- Supports and centres the fixed end of a jaw crusher's return spring.
- Spring: 210 mm outside, 32 mm wire, closed ends. It presses with 16 to 24 kN in work and 35 kN at most, at 250 cycles a minute.
- Bracket: an upright plate, 40 mm thick, bored 135 mm H7. The part must stay in it when the spring is off.
- A 36 mm rod runs through the spring and the bracket. It pivots at the spring's far end and dips up to about 25 mm below the bracket's axis at each turn here.
- The rod is fitted from the spring's side with its end eye already on; the eye is 90 mm across.
- Outdoors, under falling dust. 40 a year.

Everything here is round about one axis, so it is a turned part, in C45, made in two chuckings: the spring's side, then the spigot.

The eye sets the bore. It has to pass, so I open the bore to 115 mm, 12.5 mm clear of the eye all round. That also leaves the 36 mm rod 39.5 mm on every side, more than its swing needs.

The spigot is 30 mm long and 0.09 mm larger than the bracket's hole, so it is pressed in and stays there without screws. Its wall is 10 mm. A disc of 216 × 20 mm spreads the spring's force over the bracket's face and reaches 3 mm past the coil.

On the spring's side a 20 mm boss centres the coil. It is 144 mm at its foot, 1 mm clear of the wire all round, and tapers by 3 mm on the radius so that the spring finds it easily.

The part in OpenSCAD (millimetres):

```openscad
// Spring seat. The spring stands on z = 0; the spigot is pressed into the bracket.

$fn = 192;

SHRINK = 0.09;
LEAD_IN = 2;
SPRING_WIRE = 32;
SPRING_OUTER = 210;

// disc and boss
SPRING_DISC_T = 20;
SPRING_RIM = 3;
SPRING_BOSS_H = 20;
SPRING_BOSS_TAPER = 3;

SPRING_SPIGOT = [135, 30];    // diameter, length
SPRING_SEAT_BORE = 115;       // the squat spring carries the rod, which swings clear in this bore

disc = SPRING_OUTER / 2 + SPRING_RIM;
boss = SPRING_OUTER / 2 - SPRING_WIRE - 1;
bore = SPRING_SEAT_BORE / 2;
spigot = (SPRING_SPIGOT[0] + SHRINK) / 2;
low = -SPRING_DISC_T - SPRING_SPIGOT[1];

module seat() {
    rotate_extrude()
        polygon([
            [bore, low],
            [spigot - LEAD_IN, low],
            [spigot, low + LEAD_IN],
            [spigot, -SPRING_DISC_T],
            [disc - LEAD_IN, -SPRING_DISC_T],
            [disc, -SPRING_DISC_T + LEAD_IN],
            [disc, 0],
            [boss, 0],
            [boss - SPRING_BOSS_TAPER, SPRING_BOSS_H],
            [bore, SPRING_BOSS_H]
        ]);
}

seat();
```
